The outer ring of a rotary air union on a robot's hand must not turn with the tool. The ring has a flat with two M5 threads, 16 mm apart square to the axis, 70 mm from the union's axis. The hand has a matching pad in the same plane, with its own pair of M5 threads, set the same way, 91 mm further back along the axis. Along the axis the flat is 28 mm long and the pad 18 mm, each with its threads in the middle. Design the link between them. The seals drag with up to 5 N m, and the ring, which runs on the union's own bearings, may wander by 0.1 mm towards or away from the axis. It works in dust and rain; 400 a year.

Drag of 5 N m at 70 mm is 71 N, and it acts in the plane of the two pads. A flat strip is strong that way and soft the other way, which is what the union's bearings want. I take 3 mm S235, 109 × 32 mm, cut by laser and painted.

Across the width, 71 N × 91 mm = 6.5 N m gives about 17 MPa at the screw holes. Out of its plane, 91 - 14 - 9 = 68 mm of the strip lie free between flat and pad. Clamped right to their edges, it gives 0.1 mm under about 58 N, which is less than the drag's 71 N, so a wandering ring hardly loads the bearings. Two screws at each end, in 5.5 mm holes, stop the strip from pivoting; a single one would leave the ring free to swing.

The part in CadQuery (millimetres):

```python
"""Union stay. The origin lies on the hand's pad, midway between its two threads; x runs to the ring, z away from the union's axis."""

import cadquery as cq

HAND = 175
STAY_PAD = (104, 70, 0)
UNION_T = 40
STAY_SPAN, STAY_T = HAND + UNION_T / 2 - STAY_PAD[0], 3

stay = (
    cq.Workplane("XY", origin=(STAY_SPAN / 2, 0, 0))
    .rect(STAY_SPAN + 18, 32)
    .extrude(STAY_T)
    .edges("|Z")
    .fillet(4)
)
stay = (
    stay.copyWorkplane(cq.Workplane("XY", origin=(STAY_SPAN / 2, 0, STAY_T)))
    .rarray(STAY_SPAN, 16, 2, 2)
    .hole(5.5)
)

result = stay
```
